Around the rotors of an indoor toy quadcopter goes a removable cage. This piece is its base, pushed on from above by hand. Sizes in mm, from the craft's centre; z above the floor.

- Four diagonal arms, straight from radius 19 to 33.2: 5.8 wide at z 11.5; top z 13.5, bevelled 1.1 down to a 3.2 facet; underside z 8.3, 5.6 wide.
- A lug 4.4 wide lies under each arm to radius 24.6.
- Motor pods at radius 43.1 are 11 across, with a screw ear to radius 50.7.
- Three hoop ends per rotor clip on at z 13.5, 23.3 from the rotor's axis, outward and at ±90°. Clips: bore 2.0, mouth 1.6, facing down, length 4.5. They must not turn.
- Blades sweep above z 26, to 27.5 from the rotor's axis. The propellers go on after the guard and come off before it.
- Touch: 1 N sideways on a hoop, 14 above its clip, moving it under 1.2.
- Inside 130 × 130; as light as possible; 100,000 a year.

The clips fix four rings of 23.3 mm radius. I mould them in one piece with their links and spokes, in PA6 because the hooks must flex. The mould parts through the middle of the rods.

A saddle straddles each arm. Its two tabs catch 0.3 mm under the arm's edges, with 0.1 mm of vertical play, for which the hook faces' cores are ground to suit the first shots. A window between the saddle's bridges lets the mould form the hook faces without slides. The spokes bow out to clear the pods by about 2 mm, so the guard drops straight on while the propellers are off.

Each clip gets a 2.0 mm pin between shoulders. A 1.64 mm key fills the clip's mouth and stops it turning. It reaches 1.7 below the pin's axis, to stiffen the pin.

The outer half of each ring is 4.0 mm rod and the spokes are 3.9, for the touch target. A ring of 1.2 mm rod would miss it. The 14 N·mm splits two ways over 16 mm of ring to the spokes: 7 × 16 / (500 MPa × 0.20 mm⁴) is about a radian of twist. That would move the hoop over 10 mm, not 1.2, and drive it into the blades. With the thick rods, twist of 7 × 16 / (500 × 25.1) and bend of 7 × 35 / (1400 × 11.4) make 0.024 rad, or 0.3 mm. The pin adds 7 × 2.4 / (500 × 2.9) = 0.012 rad, or 0.2 mm, and the hooks' play 0.1 / 7.7 = 0.013 rad, or 0.2 mm.

The side pins have it worse. One hoop joins them over the rotor, so each takes about 7 N·mm. Twist of 7 × 21 / (500 × 25.1) in the ring and 7 × 35 / (500 × 22.7) in the spoke make 0.033 rad, or 0.5 mm. The pin adds 0.2 mm again. The play rocks the saddle on the edge of the arm's facet, 4.4 from the far hook: 0.1 / 4.4 = 0.023 rad, or 0.3 mm. Play of 0.2 would make that 0.6 and miss the target. All this comes to 1.0 mm, which leaves 0.2 for the hoop itself.

The hoops are still too thin for that: their 1.0 mm PA6 rod, standing from its clip alone, bends 1 × 14³ / (3 × 1400 × 0.049) = 13 mm, and still over 1.2 with its top held fast. I ask their designer for 3 mm rod, grown outward from the blades, which bends 1 × 14³ / (3 × 1400 × 3.98) = 0.2 mm and brings the whole to about 1.1. Until the hoops have it, a touch still drives them into the blades. The margin is thin, so the first shots must be pushed with 1 N at each pin.

The thick rods add about 6.4 g to the guard, which weighs about 8.5 g. With 4 g more in the hoops, the craft goes from 37 to about 47 g, against 68 g of full thrust. So the inner half of each ring stays at 1.2 mm and the links at 1.1. The model below doesn't include the hoops. Small webs blend the rods where they meet.

CAD program (FreeCAD, mm):

```python
"""Guard."""

import math

import FreeCAD as App
import Part
from FreeCAD import Vector

ROTOR_PITCH = 61
ARM_REACH = ROTOR_PITCH / math.sqrt(2)
ARM_ANGLES = (135, 45, -45, -135)  # front left, front right, rear right, rear left
ARM_BOTTOM_Z = 8.3
ARM_TOP_Z = 13.5
WALL = 1
DRAFT = 1
ARM_W, ARM_FACET, ARM_CHAMFER_H = 5.8, 3.2, 1.1
LATCH_PLAY = 0.1  # the cores that form the hooks' faces are ground to suit the first shots
RING_R, RING_Z, ROD_D, LINK_D = 23.3, ARM_TOP_Z, 1.2, 1.1
OUTER_ROD_D, SPOKE_D = 4, 3.9  # the rings' outer halves and the spokes keep a touched hoop off the blades
LINK_CROWN = 34.8  # from the middle of the craft
SPOKE_CORNERS, SPOKE_BEND_R, SPOKE_END_ANGLE = [(28.9, 3.1), (41, 10.4), (51.8, 7.2)], 10, 39
COLLAR_D, COLLAR_L, COLLAR_TAPER, COLLAR_END_D = 3, 1.2, 0.7, 2.2
WEB_T, WEB_R, CROTCH_L = 0.7, 2.5, 5.2  # blends where spokes and links run into the rings
JOURNAL_D, JOURNAL_L, JOURNAL_KEY_H = 2, 4.7, 1.7  # inside the clips; a key fills the clip's mouth, so that it can't turn, and stiffens the pin
JOURNAL_ANGLES = (0, 90, -90)
SADDLE_X, WINDOW_X, TAB_X = (19.1, 33), (21.5, 28.5), (22.4, 26.8)
SADDLE_W, SADDLE_FACET, SADDLE_TOP_Z, RAIL_TOP_Z, RAIL_BOTTOM_Z, SADDLE_PLAY = 7.4, 4.2, 14.4, 13.8, 11.6, 0.1
HOOK_REACH, HOOK_H, HOOK_LAND = 0.55, 1.2, 0.3
HOOK_Z = ARM_BOTTOM_Z - LATCH_PLAY
CLIP_MOUTH = 1.6
CLIP_SQUEEZE = 0.04
TAPER = math.tan(math.radians(DRAFT))
X_AXIS, Z_AXIS = Vector(1, 0, 0), Vector(0, 0, 1)


def turned(shape, angle):
    return shape.rotated(Vector(), Z_AXIS, angle)


def both_sides(half):
    """A closed outline from its right half."""
    return [*half, *((-x, y) for x, y in reversed(half))]


def polygon(points):
    return Part.Face(Part.makePolygon([*points, points[0]]))


def bar(section, x_range):
    """A prism along x from a section of (y, z) points."""
    start, end = x_range
    return polygon([Vector(start, y, z) for y, z in section]).extrude(Vector(end - start, 0, 0))


def fillet_polyline(points, radius):
    edges = []
    start = points[0]
    for before, corner, after in zip(points, points[1:], points[2:]):
        back, on = (before - corner).normalize(), (after - corner).normalize()
        half_angle = back.getAngle(on) / 2
        setback = radius / math.tan(half_angle)
        middle = corner + (back + on).normalize() * (radius / math.sin(half_angle) - radius)
        arc_start, arc_end = corner + back * setback, corner + on * setback
        edges.append(Part.LineSegment(start, arc_start).toShape())
        edges.append(Part.Arc(arc_start, middle, arc_end).toShape())
        start = arc_end
    edges.append(Part.LineSegment(start, points[-1]).toShape())
    return Part.Wire(edges)


def rod(path, d):
    first = path.Edges[0]
    start, direction = first.valueAt(first.FirstParameter), first.tangentAt(first.FirstParameter)
    profile = Part.Wire([Part.makeCircle(d / 2, start, direction)])
    return path.makePipeShell([profile], True, False)


def journal():
    """A keyed pin between two collars, along x, on which a hoop's clip snaps."""
    x = JOURNAL_L / 2
    side = [(x, JOURNAL_D / 2), (x, COLLAR_D / 2), (x + COLLAR_L, COLLAR_D / 2), (x + COLLAR_L + COLLAR_TAPER, COLLAR_END_D / 2), (x + COLLAR_L + COLLAR_TAPER, 0)]
    pin = polygon([Vector(px, 0, -r) for px, r in both_sides(side)]).revolve(Vector(), X_AXIS, 360)
    key_w = CLIP_MOUTH + CLIP_SQUEEZE
    key = Part.makeBox(JOURNAL_L, key_w, JOURNAL_KEY_H, Vector(-x, -key_w / 2, -JOURNAL_KEY_H))
    return pin.fuse(key).removeSplitter()


def saddle_window():
    """The opening between a saddle's bridges, through which the hooks are moulded."""
    half = ARM_W / 2 + SADDLE_PLAY
    side = [(half, HOOK_Z), (half + TAPER / 2 * (SADDLE_TOP_Z - HOOK_Z), SADDLE_TOP_Z)]
    return bar(both_sides(side), WINDOW_X)


def spoke_web():
    """The blend where a spoke that comes from -x meets the ring at the origin."""
    reach = WEB_R + (SPOKE_D - WEB_T) / 2
    web = Part.makeBox(reach, 2 * reach, WEB_T, Vector(-reach, -reach, -WEB_T / 2))
    for y in (reach, -reach):
        web = web.cut(Part.makeCylinder(WEB_R, WEB_T, Vector(-reach, y, -WEB_T / 2)))
    return web


def guard_quarter():
    """One ring with its journals, spokes and saddle."""
    half, inside = SADDLE_W / 2, ARM_W / 2 + SADDLE_PLAY
    flank = lambda z: (half - TAPER * (RING_Z - z), z)
    on_ring = lambda shape, angle: turned(shape.translated(Vector(RING_R, 0, 0)), angle)

    # the thick outer half stops short of the clips
    outer_half = Part.Wire([Part.Arc(Vector(0, -RING_R, 0), Vector(RING_R, 0, 0), Vector(0, RING_R, 0)).toShape()])
    ring = rod(outer_half, OUTER_ROD_D)
    gap = Part.makeBox(2 * OUTER_ROD_D, JOURNAL_L, 2 * OUTER_ROD_D, Vector(-OUTER_ROD_D, -JOURNAL_L / 2, -OUTER_ROD_D))
    for angle in JOURNAL_ANGLES:
        ring = ring.cut(on_ring(gap, angle))
    ring = ring.fuse(Part.makeTorus(RING_R, ROD_D / 2))
    pin = turned(journal(), 90)
    ring = ring.multiFuse([on_ring(pin, angle) for angle in JOURNAL_ANGLES])
    web = spoke_web()
    ring = ring.multiFuse([on_ring(web, angle) for angle in (SPOKE_END_ANGLE, -SPOKE_END_ANGLE)])
    quarter = ring.removeSplitter().translated(Vector(ARM_REACH, 0, RING_Z))

    end_angle = math.radians(SPOKE_END_ANGLE)
    end = Vector(ARM_REACH + RING_R * math.cos(end_angle), RING_R * math.sin(end_angle), 0)
    spoke = rod(fillet_polyline([*(Vector(x, y, 0) for x, y in SPOKE_CORNERS), end], SPOKE_BEND_R), SPOKE_D)
    spokes = [spoke, spoke.rotated(Vector(), X_AXIS, 180)]
    quarter = quarter.multiFuse([s.translated(Vector(0, 0, RING_Z)) for s in spokes]).removeSplitter()

    # saddle: two rails, joined by a bridge at each end
    section = [flank(RAIL_BOTTOM_Z), flank(RING_Z), (half - TAPER, RAIL_TOP_Z), (SADDLE_FACET / 2, SADDLE_TOP_Z)]
    quarter = quarter.fuse(bar(both_sides(section), SADDLE_X)).removeSplitter()
    seat = [(inside, HOOK_Z), (inside, ARM_TOP_Z - ARM_CHAMFER_H), (ARM_FACET / 2 + SADDLE_PLAY, ARM_TOP_Z)]
    quarter = quarter.cut(bar(both_sides(seat), (SADDLE_X[0] - WALL, SADDLE_X[1] + WALL)))
    quarter = quarter.cut(Part.makeBox(WINDOW_X[1] - WINDOW_X[0], SADDLE_W, WALL, Vector(WINDOW_X[0], -SADDLE_W / 2, RAIL_TOP_Z)))

    # tabs whose hooks catch under the arm
    tip = inside - HOOK_REACH
    tab = [flank(RAIL_BOTTOM_Z), flank(HOOK_Z - HOOK_H), (inside + 0.1, HOOK_Z - HOOK_H), (tip, HOOK_Z - HOOK_LAND), (tip, HOOK_Z), (inside, HOOK_Z), (inside, RAIL_BOTTOM_Z)]
    quarter = quarter.multiFuse([bar([(way * y, z) for y, z in tab], TAB_X) for way in (1, -1)]).removeSplitter()
    return quarter.cut(saddle_window()).removeSplitter()


def make_guard():
    # each link is an arc that runs into both neighbouring rings
    side, rise = ROTOR_PITCH / 2, LINK_CROWN - ROTOR_PITCH / 2
    radius = (side**2 + rise**2 - RING_R**2) / (2 * (RING_R - rise))
    share = radius / (radius + RING_R)
    end = Vector(side * share, LINK_CROWN + radius - (rise + radius) * share, 0)
    path = Part.Wire([Part.Arc(Vector(-end.x, end.y, 0), Vector(0, LINK_CROWN, 0), end).toShape()])
    link = rod(path, LINK_D).translated(Vector(0, 0, RING_Z))

    # a web fills the crotch between link and ring
    back_along = lambda centre, turn: centre + App.Rotation(Z_AXIS, math.degrees(turn)).multVec(end - centre)
    on_link = back_along(Vector(0, LINK_CROWN + radius, 0), -CROTCH_L / radius)
    on_ring = back_along(Vector(side, side, 0), CROTCH_L / RING_R)
    chord = on_link - on_ring
    hollow = (on_link + on_ring) * 0.5 + Vector(chord.y, -chord.x, 0).normalize() * WEB_T
    outline = Part.Wire([
        Part.LineSegment(on_link, end).toShape(),
        Part.LineSegment(end, on_ring).toShape(),
        Part.Arc(on_ring, hollow, on_link).toShape(),
    ])
    web = Part.Face(outline).extrude(Vector(0, 0, WEB_T))
    webs = [w.translated(Vector(0, 0, RING_Z - WEB_T / 2)) for w in (web, web.mirror(Vector(), X_AXIS))]

    quarter = guard_quarter()
    quarters = [turned(quarter, angle) for angle in ARM_ANGLES]
    link_angles = (0, 90, 180, 270)
    guard = quarters[0].multiFuse(quarters[1:])
    guard = guard.multiFuse([turned(link, angle) for angle in link_angles])
    guard = guard.multiFuse([turned(w, angle) for angle in link_angles for w in webs])
    return guard.removeSplitter()


result = make_guard()
Part.show(result)
```
